Upper half of a folding drone arm, 300,000 a year. It carries a rotor drive and swings 109° on the body.

Datum: rotor axis at the joint with the lower half; x outward, y the folding way, z up, mm.

- Hinge post: 5.2 diameter, x -72; room from z 1.15 to 8.05. Open stop: wall at y -5.18. Folded stop: wall at y 5.35, near x -50.
- Sprung 45° wedge below, 0.95 high, 5.15 from the post's axis, bearing 297.3° open and 188.3° folded. It must press the arm onto both stops.
- Motor: 8 x 16, axis z 3, front x -9.3, needs air; two 0.7 leads to the hinge. A foam pad, 8 x 3.6 x 2.5, under the roof at x -16.3 keeps it from turning.
- Bush: 4 x 2, from z 8.1, lifted by 0.41 N. Gear below: 15.2 diameter.
- Propeller hub: 3.8 diameter down to z 11.16; pushes on it must miss the bush.
- Lower half: joint ends at x -52 on the centreline, slanting 0.62 outward per mm of y; screws (1.4) at (-10.8, ±7.2), through collars up to z 0.8, and at (-41, 0); tip loop, up to z 3.6 under the guard pegs, window 5 wide, z 2.4 to 5.2.
- Guard pegs: 2.6 diameter, radius 9.5, ±39°, top z 8.4.

The arm is a roof over its drive, open below, so it leaves its core freely. I mould it in ABS with 0.95 mm walls. The beam is 11.4 mm wide and 9.8 mm high round the motor, and its top steps down to z 8 at the hinge to pass under the top shell. The underside there is at z 1.2, which leaves 6.8 mm of height.

Ribs with round seats hold the motor, two more stop its ends, and six slots above it let air through. Between the slots, the roof squeezes the foam pad to 1.85 mm. The bush is pressed into a 3.96 mm seat from below. Over it I leave a 1 mm web with a 2 mm hole for the shaft. The web backs the bush against lift, and the propeller hub lands on it when pushed.

The hinge bore is 5.3 mm. Two notches in the ring's underside lie 4.5° past the open stop and 1.7° past the folded one. The wedge therefore never quite seats, and keeps pressing the arm home.

Forks in the open root hold the leads up under the roof. A barb at the tip, 0.5 mm proud of the wall, takes the lower half's loop. The barb and the guard pegs overhang that wall, so a slide in the mould, drawn outward along x, forms their undersides.

The model, in build123d:

```python
"""Front right arm."""

import math
from functools import cache
from build123d import *

CUT = Mode.SUBTRACT
SIDES = (1, -1)
WALL = 1
ARM_WALL = 0.95
DRAFT, RIB_DRAFT = 1, 0.6
SNUG = 0.1
SMALL_SCREW = (1.4, 2.7, 1.16, 1.1, 1.55, 2.9)
SMALL_PILOT, SMALL_HOLE, SMALL_SINK = SMALL_SCREW[3:]
BOSS_D = 3.1
ARM_HALF, ROOT_HALF, ARM_TOP, ARM_BOTTOM = 5.7, 5.2, 9.8, -2.5
ROOT_Z, ROOT_TOP = 1.2, 8
RAMP_SKEW, RAMP_X, RAMP_RUN, STEP_RUN = 0.62, -53.4, 4.7, 2.2
POD_R = 9.3
POD_TOP = 11
POD_CROWN = 12.5
VENTS, VENT_Y, VENT_W = [(-24.7, 3.8), (-18.5, 3.8), (-13.2, 2.5)], 2.7, 1.5  # x and length
SIDE_BOSS = (-10.8, 7.2)
SIDE_BOSS_TOP = 6.4
COLLAR_TOP = 0.8
ROOT_SCREW_X = -41
SHIELD_SHOULDER = 3.6
CATCH_W, CATCH_Z, BARB = 5, (2.4, 5.2), 0.4
GUARD_PEG = (9.5, 39, 2.6, 8.4)  # radius, angle, diameter, top
RING_R, HUB_R, POST_D = 5.6, 3.7, 5.2
LEAD_D, LEAD_CLIPS, LEAD_Y, LEAD_Z = 0.7, (-55.5, -62), 2.5, 5.8  # two forks in the open root grip the motor's leads
LEAD_SLOT, LEAD_NIB = 2 * LEAD_D - 0.1, 42  # the forks' gap; bearing of a nib, on the rear arm only, that pinches the leads against the hub
DETENT_R = 5.15
DETENT_DEPTH = 0.95
DETENT_TIP = 0.4
DETENT_FLANKS = {"front": (45, 45), "rear": (50, 30)}
DETENT_BENT = (0.4, 0.15)
ARMS = {"front": dict(pivot=(21.5, -38.5), heading=-27.3, z=33.5, root=(-72, 0), fold=109, step=-52, detent=270, stop=-37, way=1, gap=(74, 126), ribs=(270, 20, 140), abutment=(0, 5.18)),
        "rear": dict(pivot=(20.5, 30), heading=29.5, z=8, root=(-74.8, 6.3), fold=117, step=-55.5, detent=100, stop=-58, way=-1, gap=(58, 104), ribs=(80, 180, 300), abutment=(25, 8.05))}
MOTOR_D = 8
MOTOR_L = 16
MOTOR_X = -9.3
MOTOR_Z = 3
CRADLES = (-11, -21.6)
BUSH_D = 4
BUSH_L = 2
UPPER_BUSH_Z = 8.1
WEB_Z, WEB_HOLE = UPPER_BUSH_Z + BUSH_L + WALL, 2  # the web backs that bush in flight, and keeps a push on the propeller off it


def tan(degrees):
    return math.tan(math.radians(degrees))


def polar(radius, degrees, about=(0, 0)):
    return about[0] + radius * math.cos(math.radians(degrees)), about[1] + radius * math.sin(math.radians(degrees))


def oblong(x0, x1, y0, y1, r=0):
    (x0, x1), (y0, y1) = sorted((x0, x1)), sorted((y0, y1))
    return [(x0, y0, r), (x1, y0, r), (x1, y1, r), (x0, y1, r)]


def rim_edges(corners, z=0, inset=0):
    """Straights and arcs through corners (x, y, radius), anticlockwise, moved inward by inset."""
    turns = []
    for k, (x, y, r) in enumerate(corners):
        here = Vector(x, y, z)
        a, b = (here - Vector(*corners[k - 1][:2], z)).normalized(), (Vector(*corners[(k + 1) % len(corners)][:2], z) - here).normalized()
        here += Vector(-a.Y - b.Y, a.X + b.X) * (inset / (1 + a.dot(b)))
        r = r and max(r - math.copysign(1, a.cross(b).Z) * inset, 0.2)
        half = math.acos(a.dot(b)) / 2
        turns.append((here - a * r * math.tan(half), here + (b - a).normalized() * r * (1 / math.cos(half) - 1), here + b * r * math.tan(half)) if r else (here,))
    edges = []
    for turn, after in zip(turns, turns[1:] + turns[:1]):
        edges += [Edge.make_three_point_arc(*turn)] if len(turn) > 1 else []
        edges.append(Edge.make_line(turn[-1], after[0]))
    return edges


def lofted(*levels):
    """Straight walls through levels (corners, z, inset); flat where their edges are parallel."""
    rows = [rim_edges(*level) for level in levels]
    faces = [Face(Wire(rows[0])), Face(Wire(rows[-1]))]
    for lower, upper in zip(rows, rows[1:]):
        for a, b in zip(lower, upper):
            flat = a.geom_type == GeomType.LINE and (a % 0).cross(b % 0).length < 1e-9
            faces.append(Face(Wire.make_polygon([a @ 0, a @ 1, b @ 1, b @ 0])) if flat else Face.make_surface_from_curves(a, b))
    return Solid(Shell(faces))


def drafted(corners, z0, z1, inset=0, draft=DRAFT):
    """Has its outline at z0 and narrows toward z1."""
    return lofted((corners, z0, inset), (corners, z1, inset + abs(z1 - z0) * tan(draft)))


def swept(points, way):
    """A flat polygon drawn along way, to both sides."""
    return Solid.extrude(Face(Wire.make_polygon([Vector(p) - Vector(way) for p in points])), Vector(way) * 2)


def turned(profile, at=(0, 0)):
    """A profile (r, z) revolved about an upright axis."""
    return Solid.revolve(Face(Wire.make_polygon([(at[0] + r, at[1], z) for r, z in profile])), 360, Axis((*at, 0), (0, 0, 1)))


def post(at, d, z0, z1, lead=0, draft=RIB_DRAFT):
    """Stands on z0 and has its diameter at the tip, z1, with a lead-in chamfer."""
    tip = [(d / 2, z1 - math.copysign(lead, z1 - z0)), (d / 2 - lead, z1)] if lead else [(d / 2, z1)]
    return turned([(0, z0), (d / 2 + abs(z1 - z0) * tan(draft), z0), *tip, (0, z1)], at)


def bore(at, d, z0, z1, lead=0, draft=0):
    """Opens at z0, with a lead-in chamfer, and has its diameter at the far end, z1."""
    r = d / 2 + abs(z1 - z0) * tan(draft)
    mouth = [(r + lead, z0), (r, z0 + math.copysign(lead, z1 - z0))] if lead else [(r, z0)]
    return turned([(0, z0), *mouth, (d / 2, z1), (0, z1)], at)


def rib(x0, x1, y0, y1, z0, z1):
    """Stands on z0 and has its outline at the tip, z1."""
    return drafted(oblong(x0, x1, y0, y1), z1, z0, draft=-RIB_DRAFT)


def sector(at, radius, a0, a1):
    return [(*at, 0), *((*polar(radius, a0 + (a1 - a0) * k / 2, at), 0) for k in range(3))]


def detent_wedge(flanks, foot, half, base=math.inf):
    """The bump or its notch, about the pivot, with its flanks toward -y and +y, no longer than base. It rises from foot; the ring's underside is z = 0."""
    runs = [min(DETENT_DEPTH / tan(flank), (base - DETENT_TIP) / 2) for flank in flanks]
    minus, plus = ([(DETENT_TIP / 2 + run + 0.03, foot), (DETENT_TIP / 2 + run, DETENT_DEPTH - run * tan(flank)), (DETENT_TIP / 2, DETENT_DEPTH)] for run, flank in zip(runs, flanks))
    return swept([*((DETENT_R, y, z) for y, z in plus), *((DETENT_R, -y, z) for y, z in reversed(minus))], (half, 0, 0))


def lead_slot():
    """A fork's gap for two leads along x; it opens upward, with a lead-in."""
    side = [(LEAD_SLOT / 2, -LEAD_D / 2), (LEAD_SLOT / 2 + 0.02, 1.8), (LEAD_SLOT / 2 + 0.3, 2.5)]
    return swept([*((0, y, z) for y, z in side), *((0, -y, z) for y, z in reversed(side))], (1, 0, 0))


def ramp(points):
    """A side view (x, z) drawn across the arm on the slant of its steps."""
    return swept([(x, 0, z) for x, z in points], (40 * RAMP_SKEW, 40, 0))


def below_arm_seam():
    x = RAMP_X + RAMP_RUN * ROOT_Z / (ROOT_Z - ARM_BOTTOM)
    return ramp([(-140, -60), (80, -60), (80, 0), (x, 0), (RAMP_X, ROOT_Z), (-140, ROOT_Z)])


def beam_plan(end):
    x, y = ARMS[end]["root"]
    outer, inner = [(-58, -ROOT_HALF, 0), (-46, -ARM_HALF, 0), (-3, -ARM_HALF, 0)], [(-3, ARM_HALF, 0), (-46, ARM_HALF, 0), (-52, ROOT_HALF, 0)]
    if not y:
        return [(x, -ROOT_HALF, 0), *outer, *inner, (x, ROOT_HALF, 0)]
    return [(x - 3.6, y - 3, 0), (x + 4.6, -ROOT_HALF, 5), *outer, *inner, (x + 9, ROOT_HALF, 5), (x + 2.8, y + 3.4, 0)]


def pod(inset=0):
    r = POD_R - inset
    return turned([(0, -1), (r + tan(DRAFT), -1), (r - 0.18, POD_TOP - 0.5 - inset * 0.6), (r - 0.6, POD_TOP - inset), (7.9 - inset / 2, POD_TOP - inset),
                   (7.6 - inset / 2, POD_TOP + 0.7 - inset), (4.2, POD_CROWN - inset), (0, POD_CROWN - inset)])


@cache
def arm_skin(end, inset=0):
    """Beam, ring and pod of an upper half; with an inset, the room inside."""
    step, top, low = ARMS[end]["step"] + inset / 2, ARM_TOP - inset, ROOT_TOP - inset
    beam = drafted(beam_plan(end), -1, 12, inset - tan(DRAFT)) + post(ARMS[end]["root"], 2 * (RING_R - inset) - 0.2, -1, 12)
    return (beam - ramp([(-140, low), (step, low), (step + STEP_RUN, top), (60, top), (60, 20), (-140, 20)]) + pod(inset)).solid()


def motor_seat():
    return Solid.make_cylinder(MOTOR_D / 2 - 0.02, MOTOR_L, Plane((MOTOR_X - MOTOR_L, 0, MOTOR_Z), z_dir=(1, 0, 0)))


def side_bosses():
    return [(SIDE_BOSS[0], side * SIDE_BOSS[1]) for side in SIDES]


def guard_pegs():
    return [polar(GUARD_PEG[0], side * GUARD_PEG[1]) for side in SIDES]


def lead_gap(end):
    return drafted(sector(ARMS[end]["root"], 7.5, *ARMS[end]["gap"]), 0, 10, draft=DRAFT)


def vents():
    return [drafted(oblong(x - length / 2, x + length / 2, side * VENT_Y - VENT_W / 2, side * VENT_Y + VENT_W / 2, 0.55), ARM_TOP + 0.3, ARM_TOP - ARM_WALL - 0.1)
            for x, length in VENTS for side in SIDES]


def arm_upper(end):
    arm = ARMS[end]
    root = arm["root"]
    with BuildPart() as upper:
        add(arm_skin(end))
        add(drafted(oblong(-8.3, -4, -7, 7, 0.5), -1, ARM_TOP + 0.5))
        add(arm_skin(end, ARM_WALL), mode=CUT)
        add(lead_gap(end), mode=CUT)
        # hinge hub, webs to the ring and the open stop, a keel along the open root, and a rim for the open detent notch; the folded one lies in the ring's own wall
        add(post(root, 2 * HUB_R, ROOT_TOP, ROOT_Z))
        webs = [Location((*root, 0), (0, 0, angle)) * rib(2, 15, -0.5, 0.5, ARM_TOP, ROOT_Z + 1) for angle in (150, 225, arm["stop"])]
        webs.append(rib(root[0] + 3.4, RAMP_X + 2, -0.5, 0.5, ARM_TOP, ROOT_Z + 0.2))
        add([(web & arm_skin(end, ARM_WALL / 2)).solid() for web in webs])
        add(bore(root, POST_D + SNUG, ROOT_Z, ROOT_TOP, 0.3, RIB_DRAFT), mode=CUT)
        notch = (arm["way"] * (arm["detent"] - arm["heading"])) % 360
        track = turned([(RING_R - ARM_WALL - 0.05, ROOT_Z), (RING_R - 0.1, ROOT_Z), (RING_R - 0.04, ROOT_TOP - 0.5), (RING_R - ARM_WALL - 0.12, ROOT_TOP - 0.5)], root)
        add((track & drafted(sector(root, 9, 225, notch + 18), 0, 10, draft=-DRAFT)).solid())
        add(below_arm_seam(), mode=CUT)
        vee = Pos(0, 0, ROOT_Z) * detent_wedge(DETENT_FLANKS[end], -0.1, 0.9)
        past = [math.degrees(bent / tan(flank) / DETENT_R) for bent, flank in zip(DETENT_BENT, DETENT_FLANKS[end])]
        add([Location((*root, 0), (0, 0, angle)) * vee for angle in (notch + past[0], notch - arm["fold"] - past[1])], mode=CUT)
        # forks, and on the rear arm a nib, that keep the leads up under the roof
        for x in LEAD_CLIPS:
            add(rib(x - 0.5, x + 0.5, 0, ROOT_HALF - ARM_WALL / 2, ROOT_TOP - ARM_WALL / 2, LEAD_Z - 2.4) - Pos(x, LEAD_Y, LEAD_Z) * Rot(180, 0, 0) * lead_slot())
        if end == "rear":
            add(Location((*root, 0), (0, 0, LEAD_NIB)) * rib(HUB_R + LEAD_D - 0.02, RING_R - ARM_WALL / 2, -0.45, 0.45, ROOT_TOP - ARM_WALL / 2, ROOT_Z + 2.6))
        # motor cradles and end stops
        half, roof = ARM_HALF - ARM_WALL / 2, ARM_TOP - ARM_WALL / 2
        add([rib(x - 0.5, x + 0.5, -half, half, roof, MOTOR_Z + 0.3) - motor_seat() for x in CRADLES])
        add([rib(MOTOR_X + 0.05, MOTOR_X + 1.05, -half, half, roof, MOTOR_Z + 2.4), rib(MOTOR_X - MOTOR_L - 1.3, MOTOR_X - MOTOR_L - 0.3, -half, half, roof, MOTOR_Z + 2.4)])
        # seat of the upper bush, the web over it, and a recess for the propeller hub
        add(post((0, 0), BUSH_D + 2.4, POD_CROWN - 0.5, UPPER_BUSH_Z))
        add([bore((0, 0), BUSH_D - 0.04, UPPER_BUSH_Z, UPPER_BUSH_Z + BUSH_L, 0.3), bore((0, 0), WEB_HOLE, UPPER_BUSH_Z, POD_CROWN), bore((0, 0), 4.5, POD_CROWN, WEB_Z)], mode=CUT)
        # screw bosses
        for x, y in side_bosses():
            add([post((x, y), BOSS_D - 0.1, COLLAR_TOP, SIDE_BOSS_TOP, 0.4), drafted(oblong(x - 0.9, x + 0.9, y * 0.72, y), COLLAR_TOP, SIDE_BOSS_TOP - 0.5)])
            add(bore((x, y), SMALL_PILOT, COLLAR_TOP, SIDE_BOSS_TOP - 0.8, 0.2), mode=CUT)
        add(post((ROOT_SCREW_X, 0), BOSS_D, roof, 0))
        add(bore((ROOT_SCREW_X, 0), SMALL_PILOT, 0, 5.5, 0.2), mode=CUT)
        # pegs for a propeller guard, and the barb for the lower half's loop
        add([post(at, GUARD_PEG[2], SHIELD_SHOULDER + 0.1, GUARD_PEG[3], 0.4) - pod(ARM_WALL / 2) for at in guard_pegs()])
        add(swept([(POD_R - 0.6, 0, CATCH_Z[0] + 0.2), (POD_R + BARB, 0, CATCH_Z[1] - 0.9), (POD_R + BARB, 0, CATCH_Z[1] - 0.05), (POD_R - 0.6, 0, CATCH_Z[1] - 0.05)], (0, CATCH_W / 2 - 0.6, 0)))
        add(vents(), mode=CUT)
    return upper.part


@cache
def make_front_right_arm():
    return arm_upper("front")


result = make_front_right_arm()
```
